- Turns a litter globe at 1.2 rpm, forward and back, with up to 18 N m.
- Datum: the gear's rear face and axis; z points forward. Angles from the right, anticlockwise seen from the front.
- Pinion: 18 teeth, module 2, 20° pressure angle, 16 mm wide from z = -1 to 15, axis 198 mm away at -70°. Ratio 10 to 1. It is nylon, drafted 0.6°, with its thick end at the front.
- Globe: an ABS shell with six screw bosses at z = 8 on radius 169.6, from 30° every 60°, for 3.5 mm screws. It shrinks less than most gear plastics.
- Two magnets, 10 x 5 mm, at -52° and 118° on the same radius, are read from behind. Posts on the shell shut them in from the front.
- Room: a well of radius 188.
- Dust and damp, no grease. 30,000 a year.

At 10 to 1 the ring needs 180 teeth of module 2, so its pitch diameter is 360 mm and its tips, at radius 182, clear the well by 6 mm. It runs dry against nylon, which suits acetal, injection moulded.

The peak tooth load is 18 / 0.18 = 100 N. On teeth 14 mm wide that gives about 8 MPa. The teeth are drafted 0.6° against the pinion's, so the flanks meet across their full width.

Acetal shrinks more than the shell and varies from batch to batch. The screw holes are therefore radial slots, 6 x 3.7 mm: the ring can be slightly large or small and still sits centred, while the slots' sides carry the torque.

A web 3 mm thick joins the toothed rim to the screws. Two cups in it take the magnets and leave a skin of 1.3 mm behind them.

CAD program (CadQuery, mm):

```python
"""Ring gear."""

from math import acos, cos, pi, radians, sin, tan
import cadquery as cq

DRAFT = 0.6
MODULE = 2
RING_TEETH = 180
BACKLASH = 0.3
TOOTH_ROOT = 1.4
RING_WIDE = 14
RING_BORE_R = 174.6
RING_WEB = (5, 8)
RING_BOLT_R = 169.6
RING_BOLT_ANGLES = range(30, 390, 60)
DUMP = 200
HALL_ANGLE, MAGNET, MAGNET_SKIN = -52, (10, 5), 1.5
MAGNET_ANGLES = (HALL_ANGLE, HALL_ANGLE - DUMP + 10)  # south pole to the back for home, north pole for the dump
PINION_ANGLE = -70


def gear(teeth, wide, phase, radii):
    """Spur teeth on z = 0, drafted; the flanks pass through the involute at radii, counted from the pitch circle."""
    pitch, pressure = MODULE * teeth / 2, radians(20)

    def rim(z):
        lost, outline = z * tan(radians(DRAFT)), []

        def flank(k, side):
            points = []
            for more in radii:
                a = acos(min(pitch * cos(pressure) / (pitch + more), 1))
                half = (pi * MODULE / 2 - BACKLASH / 2) / (2 * pitch) + tan(pressure) - pressure - tan(a) + a - lost / pitch
                turn, r = radians(phase + 360 * k / teeth) + side * half, pitch + more - lost
                points.append(cq.Vector(r * cos(turn), r * sin(turn), z))
            return points

        for k in range(teeth):
            outline += flank(k, -1) + flank(k, 1)[::-1]
        return cq.Wire.makePolygon(outline, close=True)

    return cq.Workplane(obj=cq.Solid.makeLoft([rim(0), rim(wide)], True))


web0, web1 = RING_WEB
magnets = [(RING_BOLT_R * cos(radians(angle)), RING_BOLT_R * sin(radians(angle))) for angle in MAGNET_ANGLES]

ring = (
    cq.Workplane("XZ")
    .polyline([(RING_BORE_R + 0.1, 0), (RING_BORE_R, web0), (RING_BORE_R - 16, web0), (RING_BORE_R - 16, web1), (RING_BORE_R, web1), (RING_BORE_R + 0.1, RING_WIDE - 0.6),
               (RING_BORE_R + 0.7, RING_WIDE), (RING_BORE_R + 2, RING_WIDE), (RING_BORE_R + 2, 0)])
    .close()
    .revolve(360, (0, 0, 0), (0, 1, 0))
)

bosses = cq.Workplane("XY", origin=(0, 0, 0.2)).pushPoints(magnets).circle(13.4 / 2).extrude(web0, taper=-DRAFT)
pockets = (
    cq.Workplane("XY", origin=(0, 0, MAGNET_SKIN))
    .pushPoints(magnets)
    .circle((MAGNET[0] + 0.1) / 2)
    .extrude(web1 - MAGNET_SKIN, taper=-DRAFT)
)
ring = ring.union(bosses).cut(pockets)

# radial slots centre the ring, however it shrinks
slots = (
    cq.Workplane("XY", origin=(0, 0, web0))
    .polarArray(RING_BOLT_R, RING_BOLT_ANGLES[0], 360, len(RING_BOLT_ANGLES))
    .slot2D(6, 3.7)
    .extrude(web1 - web0)
)
ring = ring.cut(slots)

teeth = gear(RING_TEETH, RING_WIDE, PINION_ANGLE + 180 / RING_TEETH, (-TOOTH_ROOT * MODULE, MODULE)).cut(
    cq.Workplane("XY").circle(RING_BORE_R + 1.5).extrude(RING_WIDE)
)

result = ring.union(teeth)
```
